Design the shaft that carries one cutting rotor of a mowing robot. All distances run from the motor's face.

- The motor's 6 mm shaft ends at 19 mm. Bonded to it is a driver of 14 mm diameter with two flats 9 mm apart, from 7 to 17 mm. Take torque from it without loading the motor's bearings.
- Two bearings, 12 × 28 × 8 mm, sit at 20 to 28 mm and 33 to 41 mm. Their inner rings turn with the shaft and must not creep.
- The rotor's hub has a 10 mm bore from 44 to 56 mm, with a keyway for a 3 × 3 × 10 mm key, and is removed from below.
- Speed 3,000 rpm, peak torque 0.15 N·m. A lost blade and its screw pull sideways with about 20 N.
- Wet grass and dust.
- 200 a year.

The driver should pass torque only, so the motor end is a fork: a 17 mm head with a 9.2 mm slot, 0.2 mm wider than the flats, and its floor 0.5 mm beyond the driver. A 7 mm hole clears the end of the motor's shaft.

The bearing seat is 12.01 mm, a light press fit, between the head's shoulder and a circlip groove at 41 mm. The rotor end is 9.98 mm with a milled keyway. It stops at 55.7 mm, 0.3 mm inside the hub, so a washer under an M4 end screw clamps the rotor against the shoulder and not the shaft's end.

The loads are small: 20 N some 18 mm beyond the outer bearing makes 0.4 N·m. Wet grass decides the material, so I turn it from 303 stainless against a tailstock and mill the slot and keyway.

The model, in FreeCAD:

```python
"""Spindle."""

import FreeCAD as App
import Part
from FreeCAD import Vector

PITCH = {3: 0.5, 4: 0.7, 5: 0.8, 6: 1, 8: 1.25}

BEARING_Z = (20, 33)
BEARING_END = 41
DOG_FLATS = 9
FORK_D, FORK_GAP, FORK_Z, FORK_FLOOR = 17, DOG_FLATS + 0.2, 7, 17.5  # the dog floats in the shaft's fork, so the motor carries torque only
HUB_L = 12
ROTOR_HUB_Z = 44
KEY_W = 3
KEY_L = 10
KEY_AT = 5.6
KEY_FLOOR = 3.2
SHAFT_GROOVE = (11.5, BEARING_END, BEARING_END + 1.1)


def turned(outside, grooves=()):
    """A solid of revolution about z from outlines (diameter, z), with grooves (diameter, from, to)."""
    corners = [(0, outside[0][1]), *outside, (0, outside[-1][1])]
    points = [Vector(d / 2, 0, z) for d, z in corners]
    face = Part.Face(Part.makePolygon(points + points[:1]))
    solid = face.revolve(Vector(0, 0, 0), Vector(0, 0, 1), 360)
    for d, z0, z1 in grooves:
        ring = Part.makeCylinder(d, z1 - z0, Vector(0, 0, z0))
        core = Part.makeCylinder(d / 2, z1 - z0, Vector(0, 0, z0))
        solid = solid.cut(ring.cut(core))
    return solid


def shaft_outline(hub_z, end):
    """A fork that takes the drive dog, a k6 bearing seat and a keyed end."""
    return [(FORK_D - 1, FORK_Z), (FORK_D, FORK_Z + 0.5), (FORK_D, BEARING_Z[0] - 0.5), (FORK_D - 1, BEARING_Z[0]), (12.01, BEARING_Z[0]), (12.01, hub_z - 0.8), (11.4, hub_z), (9.98, hub_z), (9.98, end - 0.4), (9.2, end)]


def end_hole(end):
    """A blind thread has two pitches of core hole under it."""
    d, depth, tap = 4, 9.5, PITCH[4]
    core, floor = d - tap, depth + 2 * tap
    return turned([(0.2, end - floor - 0.3 * core), (core, end - floor), (core, end - depth), (d, end - depth), (d, end + 1)])


def keyway(z):
    """The slot for the key, centred at height z."""
    r, half = KEY_W / 2, KEY_L / 2 - KEY_W / 2
    y = KEY_FLOOR
    a, b = Vector(-r, y, z - half), Vector(r, y, z - half)
    c, d = Vector(r, y, z + half), Vector(-r, y, z + half)
    wire = Part.Wire([
        Part.Arc(a, Vector(0, y, z - KEY_L / 2), b).toShape(),
        Part.LineSegment(b, c).toShape(),
        Part.Arc(c, Vector(0, y, z + KEY_L / 2), d).toShape(),
        Part.LineSegment(d, a).toShape(),
    ])
    return Part.Face(wire).extrude(Vector(0, KEY_W, 0))


SPINDLE = (ROTOR_HUB_Z, ROTOR_HUB_Z + HUB_L - 0.3)
STUB_ROOM = [(7, FORK_Z), (7, 19.5), (0.2, 21.5)]  # clears the end of the motor's shaft


def shaft(hub_z, end):
    part = turned(shaft_outline(hub_z, end), grooves=[SHAFT_GROOVE])
    part = part.cut(turned(STUB_ROOM))
    part = part.cut(end_hole(end))
    part = part.cut(Part.makeBox(FORK_GAP, 2 * FORK_D, 2 * FORK_FLOOR, Vector(-FORK_GAP / 2, -FORK_D, -FORK_FLOOR)))
    part = part.cut(keyway(hub_z + KEY_AT))
    return part.removeSplitter()


result = shaft(*SPINDLE)
Part.show(result)
```
